When a gripper opens, its lead screw pushes backward with 1.34 kN. That force must go into the gear frame and not into the motor's gearhead. Design the part between motor and frame that does this.

Zero is the motor's front face, plus forward. The motor has a flange of 26 × 27.6 mm, a centring pilot of 15 mm that stands out 2 mm, and holes for four M2.5 screws at (±10, ±11.3), which go on into threads in the frame. The frame's rear face is at +4, with a 16.05 mm bore.

In that bore lies a thrust bearing, 8 × 16 × 5 mm, whose back is at +5.5 when the screw is fully forward; leave it 0.1 mm of end play. The screw's 8 mm tail starts at +3 and turns, and an 8 mm cross pin turns with it. Motor and screw must be in line. The housing's walls are 28 mm apart across the flange's 26 mm side. We make 400 grippers a year.

It has to back the bearing and line up the motor with the frame, so I give it a centring feature on each side. A 16 mm spigot enters the frame's bore, and a 15 mm recess, 2.2 mm deep, takes the motor's pilot.

The spigot ends at +5.4, which leaves the bearing its 0.1 mm. The plate itself is 4 mm thick and has the motor flange's outline, so the same four screws clamp both. A 9 mm hole clears the turning tail and its pin by 0.5 mm all round.

Between recess and bearing 3.2 mm of metal remains. The thrust shears it with 1,340 / (π × 15 × 3.2) = 9 MPa, so 6061 is ample. The screws take 335 N each.

I mill spigot, outline and holes from the front in one setting, then turn the plate over and bore the recess. It is anodised black.

CAD program (build123d, mm):

```python
"""Thrust plate. Between motor and gear frame, centred in both. Its spigot backs the rear thrust bearing; z = 0 is the motor's face"""

from dataclasses import dataclass
from build123d import *

PITCH = {2: 0.4, 2.5: 0.45, 3: 0.5, 4: 0.7, 5: 0.8, 6: 1, 8: 1, 10: 1.5, 20: 1.5}  # M8 and M20 are connector threads
CLEARANCE = {2.5: 2.9, 3: 3.4, 4: 4.5, 5: 5.5, 6: 6.6, 8: 9}
SPINDLE_COLLAR = 94.5
REAR_THRUST = (8, 16, 5)
THRUST_PLATE_T, END_PLAY = 4, 0.1
THRUST_SEAT = SPINDLE_COLLAR - REAR_THRUST[2] - END_PLAY
FRAME_REAR = 88
FRAME_T = 28
MOTOR_PILOT = 15
MOTOR_PILOT_L = 2
MOTOR_FLANGE, MOTOR_HOLES, MOTOR_FACE = (26, FRAME_T - 0.4), (20, 22.6), FRAME_REAR - THRUST_PLATE_T
UP = (Align.CENTER, Align.CENTER, Align.MIN)
DOWN = (Align.CENTER, Align.CENTER, Align.MAX)
OVER = Rot(180, 0, 0)


def flipped(places):
    return [place * OVER for place in places]


@dataclass
class Holes:
    """Like holes, each running down the -z of its place. kind: drill, flat (a counterbore), sink, ream, bore or tap."""

    kind: str
    d: float
    depth: float
    places: list
    through: bool = False

    @property
    def pilot(self):
        """Diameter and depth of the drill that goes first."""
        d = {"tap": round(self.d - PITCH.get(self.d, 0), 2), "ream": round(self.d - (0.1 if self.d < 3 else 0.2), 1)}.get(self.kind, self.d)
        more = {"tap": 2 * PITCH.get(self.d, 0), "ream": 1}.get(self.kind, 0)
        return d, self.depth + (0 if self.through else more)


def drill(sets):
    for holes in sets:
        with Locations(*holes.places):
            if holes.kind == "sink":
                Cone(1.5, holes.d - 1.5, holes.d - 3, mode=Mode.SUBTRACT)
                continue
            Cylinder(holes.d / 2, holes.depth, align=DOWN, mode=Mode.SUBTRACT)
            if holes.pilot[1] > holes.depth:
                Cylinder(holes.pilot[0] / 2, holes.pilot[1], align=DOWN, mode=Mode.SUBTRACT)


def motor_screws(z):
    return [Pos(i * MOTOR_HOLES[0] / 2, j * MOTOR_HOLES[1] / 2, z) * OVER for i in (1, -1) for j in (1, -1)]


def thrust_plate_holes():
    return [
        Holes("drill", REAR_THRUST[0] + 1, THRUST_SEAT - MOTOR_FACE, [Pos(0, 0, THRUST_SEAT - MOTOR_FACE)], True),
        Holes("drill", CLEARANCE[2.5], THRUST_PLATE_T, flipped(motor_screws(THRUST_PLATE_T)), True),
        Holes("bore", MOTOR_PILOT, MOTOR_PILOT_L + 0.2, [OVER]),
    ]


with BuildPart() as plate:
    with BuildSketch():
        RectangleRounded(*MOTOR_FLANGE, 2)
    extrude(amount=THRUST_PLATE_T)
    Cylinder(REAR_THRUST[1] / 2, THRUST_SEAT - MOTOR_FACE, align=UP)
    chamfer(plate.edges().sort_by(Axis.Z)[-1], 0.3)
    drill(thrust_plate_holes())

result = plate.part
```
